Three arms hold a guard ring round the propeller of an underwater vehicle; 18 arms are needed a year. Measured from the shaft's axis and ahead of the propeller's middle plane, each arm starts on a steel cap, 64 mm across, that reaches from 22 to 36 mm, and ends inside the ring, whose bore is 213.9 mm and whose fore edge lies at 19 mm. The 200 mm propeller sweeps up to 12 mm ahead of its plane at half radius and about 5 mm near the tips. Sea water surrounds it all, and someone may push on the ring with 250 N along the shaft, right over one arm.

The arm has to lean aft, because the cap lies ahead of the ring. A flat plate on edge does this with its outline alone, so I laser-cut it from 6.35 mm 316 and weld both ends. Tumbling takes off the sharp edges.

At the cap it is 13 mm wide, half a millimetre short of the cap's edges on each side. That is too little for a weld across the plate's edges, so the fillets at the cap run along its two faces. From the cap the arm runs nearly straight out to 75 mm radius, and only then slants aft to the ring. This keeps it about 9 mm clear of the blades all the way.

If one arm took the whole 250 N, its root would see 250 × 75/179 = 105 MPa, about half the yield of 316. At the outer end it laps 9 mm into the ring. The plate stands edge-on to the vehicle's travel, so it blocks little of the water going to the propeller.

The part in FreeCAD (millimetres):

```python
"""Guard strut."""

import FreeCAD as App
import Part
from FreeCAD import Vector

HUB_X = 82
HUB_END_R = 32
CAP_L = 14
CAP_X = HUB_X - CAP_L
GUARD_X, GUARD_L, GUARD_R, GUARD_T = 20, 45, 110, 3.04
STRUT_LAP = 9
STRUT_T = 6.35


def make_guard_strut():
    """x counts forward from the vehicle's stern, with the propeller's middle plane at x = 46; y counts outward from the shaft's axis."""
    front, inside = GUARD_X + GUARD_L, GUARD_R - GUARD_T - 0.1
    points = [
        (CAP_X + 0.5, HUB_END_R),
        (HUB_X - 0.5, HUB_END_R),
        (HUB_X - 3, 75),
        (front + 4, inside),
        (front - STRUT_LAP, inside),
        (CAP_X - 2, 75),
    ]
    outline = Part.makePolygon([Vector(x, y, -STRUT_T / 2) for x, y in points + points[:1]])
    return Part.Face(outline).extrude(Vector(0, 0, STRUT_T))


result = make_guard_strut()
Part.show(result)
```
